Two of these uprights a year stand in the round body of an indoor hobby robot, 67 degrees to each side of its back door's middle, and back the skin at a radius of 226 mm. Measured from the body's lower end, each sits in 12.2 mm wide radial slots whose floors are at 6 and 469 mm and whose rounded inner ends lie at a radius of 189.5 mm, and it crosses two 12 mm thick hoops that begin at 118 and 290 mm; the hoops are notched from inside and keep only their outer 15 mm there. The upright is pushed outward into the lower hoop, takes the upper one from outside, and carries about 10 N, its share of a 6 kg dome, besides hands leaning on the skin.

The load is small, so stiffness under a leaning hand and a clean fit in the hoops settle this piece. I rout it from 12 mm plywood, which fits the slots, and paint it white.

It is 463 mm long, from slot floor to slot floor, and 33 mm deep. That puts its inner edge at a radius of 193 mm, 3.5 mm clear of the slots' inner ends, so the rib's corners can stay square where the router leaves the slots round.

The two notches open outward, because the rib enters the lower hoop from inside and the upper one is put on from outside. They are 15 mm deep, to match what the hoops keep, and 12.2 mm wide for glue. Behind each notch at least 17 mm of wood runs through unbroken. Dog-bones in the notch corners let the hoop reach the floor, so rib and hoop finish flush under the skin.

The part in FreeCAD (millimetres):

```python
"""Side rib."""

import math

import FreeCAD as App
import Part
from FreeCAD import Vector

BODY_L = 480
PLATE_T = 18
RIB_T = 12
RIB_DEPTH = 33
LAP = 15  # depth of a rib's half lap
PLAY = 0.2  # in glued wood joints
RELIEF_R = 3.1  # dog-bones in the corners of laps
RING_X = 118
SEGMENT_X = 290
BASE_MORTISE = 12
TOP_X = BODY_L - PLATE_T
TOP_MORTISE = 7


def lap(width, depth):
    """A notch whose floor lies on y = 0 and which opens toward +y, with dog-bones."""
    inset = RELIEF_R / math.sqrt(2) - 0.05
    notch = Part.makeBox(width, depth, RIB_T, Vector(-width / 2, 0, 0))
    bones = []
    for x in (inset - width / 2, width / 2 - inset):
        center = Vector(x, inset, 0)
        bone = Part.makeCylinder(RELIEF_R, RIB_T, center)
        # keep the cylinder's seam inside the notch
        bone.rotate(center, Vector(0, 0, 1), 90)
        bones.append(bone)
    return notch.multiFuse(bones)


SIDE_END = TOP_X + TOP_MORTISE
end = SIDE_END
laps = [RING_X, SEGMENT_X]

start = PLATE_T - BASE_MORTISE
strip = Part.makeBox(end - start, RIB_DEPTH, RIB_T, Vector(start, 0, 0))
for x in laps:
    notch = lap(RIB_T + PLAY, RIB_DEPTH)
    notch.translate(Vector(x + RIB_T / 2, RIB_DEPTH - LAP, 0))
    strip = strip.cut(notch)

result = strip.removeSplitter()
Part.show(result)
```
